400 gear wheels a year, one for the forearm roll drive of each robot. The wheel turns the hollow input shaft of a reducer at up to 3,270 rpm, in a closed grease chamber.

- Datum: the shaft's end face. The shaft is 38 mm outside and 29 mm inside, with six M3 threads, 7.5 mm deep, on a 33.5 mm circle.
- A fixed tube, 25 mm outside, runs through the shaft and on through the wheel.
- The mating pinion has 45 teeth of normal module 1, a right-hand helix of 16.7° and a 10 mm face that ends level with the shaft's end. Centre distance is 59 mm.
- The chamber has 45 mm radius round the shaft, and reaches 12 mm before the end face and 8 mm behind it.

Peak torque at the wheel is 3.6 N m. Quiet running matters.

The centre distance fixes the tooth count: 2 × 59 × cos 16.7° − 45 = 68, with a left-hand helix. The wheel is 73 mm over its tips.

Pitch-line speed is π × 0.071 × 3,270 / 60 = 12 m/s, so accuracy matters more than hardness. Tooth force is only 3.6 / 0.0355 = 100 N. The wheel is therefore turned from tempered 42CrMo4 and finish-hobbed on its seat; with no quench afterwards, nothing warps.

A rim reaches 6 mm over the shaft and centres the wheel on its 38 mm outside. A 6 mm web bears on the shaft's end and takes six M3 screws. Their heads lie in a recess 4 mm deep, so they stay below the gear's face. The 27 mm bore clears the fixed tube by 1 mm all round.

The part in build123d (millimetres):

```python
"""J4 wheel, for the forearm roll. z = 0 is its recessed face; the shaft's end face lies at z = 10, and the shaft runs on toward +z."""

import math
from typing import NamedTuple
from build123d import *

class Holes(NamedTuple):
    way: str
    mouth: float
    points: list
    d: float
    depth: float
    kind: str = "clear"  # clear, tapped (through), blind (tapped), reamed (through) or dowel (reamed, blind)
    sink: tuple = ()  # counterbore or spot face: diameter, and height above the mouth
    cone: float = 0  # diameter of a countersink
    duct: float = 0  # how deep the drill goes, where it makes a duct


def polar(r, angle, u=0, v=0):
    return (u + r * math.cos(math.radians(angle)), v + r * math.sin(math.radians(angle)))


def ring(d, count, first=0, at=(0, 0)):
    return [polar(d / 2, first + 360 * k / count, *at) for k in range(count)]


PITCH = {3: 0.5, 4: 0.7, 5: 0.8, 6: 1, 8: 1.25, 10: 1.5, 12: 1.75}
CLEAR = {3: 3.4, 4: 4.5, 5: 5.5, 6: 6.6, 8: 9, 12: 13.5}
DRILL_POINT = 140
BACKLASH = 0.06
HOLLOW_SHAFT = 38
HOLLOW_SHAFT_RING = ring(33.5, 6)
J4_MODULE, J4_PINION_TEETH, J4_WHEEL_TEETH, J4_FACE = 1, 45, 68, 10
J4_MOTOR_AT = (0, 59)
J4_HELIX = math.degrees(math.acos(J4_MODULE * (J4_PINION_TEETH + J4_WHEEL_TEETH) / 2 / J4_MOTOR_AT[1]))
J4_WHEEL_HOLES = Holes("-Z", 4, HOLLOW_SHAFT_RING, CLEAR[3], J4_FACE - 4)
CUT = Mode.SUBTRACT


def sign(way):
    return -1 if way[0] == "-" else 1


def spot(way, h, u=0, v=0):
    point = [u, v]
    point.insert("XYZ".index(way[-1]), h)
    return Vector(point)


def facing(way, h, u=0, v=0, turn=0):
    """A place whose z looks that way, and whose x is turned from u toward v."""
    return Plane(spot(way, h, u, v), x_dir=spot(way, 0, *polar(1, turn)), z_dir=spot(way, sign(way))).location


def corners(points):
    """A closed path through corners. Each step of a path is (end, a point half way along its arc, or None for a line)."""
    path = []
    for k, corner in enumerate(points):
        here, size = Vector(corner[:2]), corner[2] if len(corner) > 2 else 0
        if not size:
            path.append((here, None))
            continue
        back, ahead = ((Vector(points[i % len(points)][:2]) - here).normalized() for i in (k - 1, k + 1))
        half = math.radians(back.get_angle(ahead)) / 2
        leg = size / math.tan(half) if size > 0 else -size
        middle = here + (back + ahead).normalized() * size * (1 / math.sin(half) - 1) if size > 0 else None
        path += [(here + back * leg, None), (here + ahead * leg, middle)]
    return path


def around(circles, grow=0):
    """A closed path drawn tight round circles (u, v, r), anticlockwise; a negative r is a hollow."""
    circles = [(u, v, r + grow) for u, v, r in circles]
    if len(circles) == 1:
        u, v, r = circles[0]
        return [(Vector(u - r, v), Vector(u, v + r)), (Vector(u + r, v), Vector(u, v - r))]
    normals = [math.degrees(math.atan2(b[1] - a[1], b[0] - a[0]) - math.acos((a[2] - b[2]) / math.dist(a[:2], b[:2]))) for a, b in zip(circles, circles[1:] + circles[:1])]
    path = []
    for k, (u, v, r) in enumerate(circles):
        first, sweep = normals[k - 1], (normals[k] - normals[k - 1]) % 360 - 360 * (r < 0)
        path += [(Vector(polar(r, first, u, v)), None), (Vector(polar(r, first + sweep, u, v)), Vector(polar(r, first + sweep / 2, u, v)))]
    return path


def disc(d, at=(0, 0)):
    return around([(*at, d / 2)])


def sketch(path, axis="Z", h=0):
    edges = []
    for (start, _), (end, middle) in zip(path[-1:] + path, path):
        a, b = spot(axis, h, start.X, start.Y), spot(axis, h, end.X, end.Y)
        if (b - a).length > 1e-6:
            edges.append(Edge.make_line(a, b) if middle is None else Edge.make_three_point_arc(a, spot(axis, h, middle.X, middle.Y), b))
    return Face(Wire(edges))


def turned(profile, axis="Z", at=(0, 0), mode=Mode.ADD, arc=360, turn=0):
    place = facing("+" + axis, 0, *at, turn=turn)
    revolve(place * sketch(corners(profile), "Y"), place.z_axis, arc, mode=mode)


def drill_size(h):
    return {"tapped": round(h.d - PITCH.get(h.d, 0) + 0.01, 1), "blind": round(h.d - PITCH.get(h.d, 0) + 0.01, 1), "reamed": h.d - 0.2, "dowel": h.d - 0.2}.get(h.kind, h.d)


def drill_depth(h):
    """To the end of the drill's full diameter."""
    return h.duct or h.depth + {"blind": 2.5 * PITCH.get(h.d, 0), "dowel": 1}.get(h.kind, 0)


def drilled(*sets):
    tools = []
    for h in sets:
        r, core, end = h.d / 2, drill_size(h) / 2, drill_depth(h)
        top = [(0, h.sink[1]), (h.sink[0] / 2, h.sink[1]), (h.sink[0] / 2, 0), (r, 0)] if h.sink else [(0, 0), (h.cone / 2, 0), (r, r - h.cone / 2)] if h.cone else [(0, 0), (r, 0)]
        point = [(core, -h.depth), (core, -end), (0, -end - core / math.tan(math.radians(DRILL_POINT / 2)))] if end > h.depth else [(0, -end)]
        tool = Solid.revolve(sketch(corners([*top, (r, -h.depth), *point]), "Y"), 360, Axis.Z)
        tools += [place * tool for place in mouths(h)]
    add(tools, mode=CUT)


def mouths(h, lift=0):
    return [facing(h.way, h.mouth + sign(h.way) * lift, *p) for p in h.points]


def pitch_radius(module, teeth, helix=0):
    return module * teeth / 2 / math.cos(math.radians(helix))


def gear(module, teeth, shift, z, turn=0, helix=0, addendum=1):
    """Involute teeth of 20 degrees, the first on +x."""
    lean, slope, pitch_r = math.cos(math.radians(helix)), math.tan(math.radians(20)), pitch_radius(module, teeth, helix)
    angle = math.atan(slope / lean)
    base, root, tip = pitch_r * math.cos(angle), pitch_r + module * (shift - 1.25), pitch_r + module * (shift + addendum)
    at_base = (module * (math.pi / 2 + 2 * shift * slope) - BACKLASH) / (2 * pitch_r * lean) + math.tan(angle) - angle

    def flank(r, middle, side):
        roll = math.acos(min(base / r, 1))
        return Vector(polar(r, middle + side * math.degrees(at_base - math.tan(roll) + roll)))

    low, path = max(base, root), []
    for k in range(teeth):
        a = turn + 360 * k / teeth
        path += [(flank(root, a, -1), None), (flank(low, a, -1), None), (flank(tip, a, -1), flank((low + tip) / 2, a, -1)),
                 (flank(tip, a, 1), None), (flank(low, a, 1), flank((low + tip) / 2, a, 1)), (flank(root, a, 1), None)]
    return sketch(path, "Z", z)


def tip_r(module, teeth, shift=0, helix=0):
    return pitch_radius(module, teeth, helix) + module * (1 + shift)


def helical(module, teeth, helix, face):
    """Cuts the gaps between helical teeth out of a turned blank, from z = 0; a positive helix is right-handed."""
    gaps = sketch(disc(2 * tip_r(module, teeth, 1, helix))) - gear(module, teeth, 0, 0, helix=helix, addendum=1.3)
    twist = math.degrees(face * math.tan(math.radians(helix)) / pitch_radius(module, teeth, helix))
    add(Solid.extrude_linear_with_rotation(gaps.face(), (0, 0, 0), (0, 0, face), twist), mode=CUT)


J4_PINION_R, J4_WHEEL_R = (round(tip_r(J4_MODULE, teeth, 0, J4_HELIX), 1) for teeth in (J4_PINION_TEETH, J4_WHEEL_TEETH))
J4_WHEEL_PROFILE = [(21, 0), (J4_WHEEL_R, 0), (J4_WHEEL_R, J4_FACE), (24, J4_FACE, 0.5), (24, J4_FACE + 6, -0.3),
                    (HOLLOW_SHAFT / 2, J4_FACE + 6, -0.5), (HOLLOW_SHAFT / 2, J4_FACE), (13.5, J4_FACE), (13.5, J4_WHEEL_HOLES.mouth), (21, J4_WHEEL_HOLES.mouth)]

with BuildPart() as wheel:
    turned(J4_WHEEL_PROFILE)
    helical(J4_MODULE, J4_WHEEL_TEETH, -J4_HELIX, J4_FACE)
    drilled(J4_WHEEL_HOLES)

result = wheel.part
```
